In a coil winder the taut wire meets one corner of a polished guide plate and can press it back with up to 4 N; this part steadies that corner from behind. It bridges the 51.2 mm from the right face of a head plate, 19.05 mm thick, to the guide plate's back, whose front must stay unbroken and whose nearer fixed support is 31 mm away. Contact is set by hand after the guide plate is mounted, without forcing it off its supports, and must then stay as set; between the two plates there is 7.6 mm of free radius round the axis, the workshop is dry, and 200 are needed a year.

Since the plate already hangs on fixed supports, a third support of fixed length would either miss it or bend it. A screwed stud can be advanced until it just touches: with M8's pitch of 1.25, a sixth of a turn moves it 0.2 mm. It only pushes, so the guide plate needs no hole for it.

The stud is turned from C45, 78.2 mm long, with shank and thread cut in one holding so that they run true. The thread is 41 mm long. It fills the head plate's 19 and stands out 8 on the left and 14 on the right, which leaves room for a threaded cap and a nut to lock it from both sides. A stud that is round from end to end would give a tool no hold: fingers can bring it up to the guide plate, but cap and nut would drag it round as they are tightened, and a sixth of a turn already opens a gap of 0.2 mm or pushes the plate as far. Its left end therefore has a screwdriver slot 1.2 wide and 2 deep; the cap is threaded right through, so a blade 5.5 wide passes its 6.6 core and holds the stud while both are tightened.

A plain 8 mm shank follows, then a nose 6 across and 10 long. The wire's 4 N on that nose is only 0.14 N/mm², so stiffness and not strength matters here.

CAD program (build123d, mm):

```python
"""Guide stud."""

from functools import cache
from build123d import *

FLAT_10 = 9.53
FLAT_19 = 19.05
END_PLAY = 0.1
EDGE = 0.3
THREAD_START = {4: 0.5, 5: 0.6, 6: 0.7, 8: 0.9, 10: 1}  # chamfer to below the root
RING_X = -15
PLATE_R, PLATE_T = -73, FLAT_19
PLATE_L = PLATE_R - PLATE_T
ROLLER_FACE = 2.6
STUD_D = 8
STUD_TAIL = 8
STUD_SPIGOT = 6
GUIDE_PLATE_X = RING_X + ROLLER_FACE + END_PLAY
GUIDE_T = FLAT_10
GUIDE_BACK = GUIDE_PLATE_X - GUIDE_T
GUIDE_STUD_NOSE = 10
GUIDE_STUD_SLOT = (1.2, 2)  # width, depth


def outline(points, radius=0):
    if sum(a[0] * b[1] - b[0] * a[1] for a, b in zip(points, [*points[1:], points[0]])) < 0:
        points = points[::-1]
    with BuildSketch() as sketch:
        Polygon(*points, align=None)
        if radius:
            fillet(sketch.vertices(), radius)
    return sketch.sketch


def section(*points):
    """Half of a turned piece, from (diameter, z) points."""
    return Plane.XZ * outline([(d / 2, z) for d, z in points])


def stepped(start, *steps, bore=0, edge=EDGE):
    """Half of a stepped shaft from z = start upward; each step is (diameter, z of its end). edge: the chamfer of both ends, or a pair."""
    points, z = [], start
    for d, end in steps:
        points += [(d, z), (d, end)]
        z = end
    if edge:
        (d0, z0), (d1, z1), (low, high) = points[0], points[-1], edge if isinstance(edge, tuple) else (edge, edge)
        points = [(d0 - 2 * low, z0), (d0, z0 + low), *points[1:-1], (d1, z1 - high), (d1 - 2 * high, z1)]
    return section((bore, start), *points, (bore, z))


@cache
def make_guide_stud():
    """Screwed up against the guide plate's back, it steadies the corner that the wire meets.
    z points to the right, from head plate to guide plate; the head plate's right face lies at z = -73."""
    with BuildPart() as steady:
        revolve(stepped(PLATE_L - STUD_TAIL, (STUD_D, GUIDE_BACK - GUIDE_STUD_NOSE), (STUD_SPIGOT, GUIDE_BACK), edge=(THREAD_START[STUD_D], EDGE)), Axis.Z)
        with Locations((0, 0, PLATE_L - STUD_TAIL)):  # a screwdriver holds the stud here, through the cap
            Box(2 * STUD_D, GUIDE_STUD_SLOT[0], 2 * GUIDE_STUD_SLOT[1], mode=Mode.SUBTRACT)
    return steady.part


result = make_guide_stud()
```
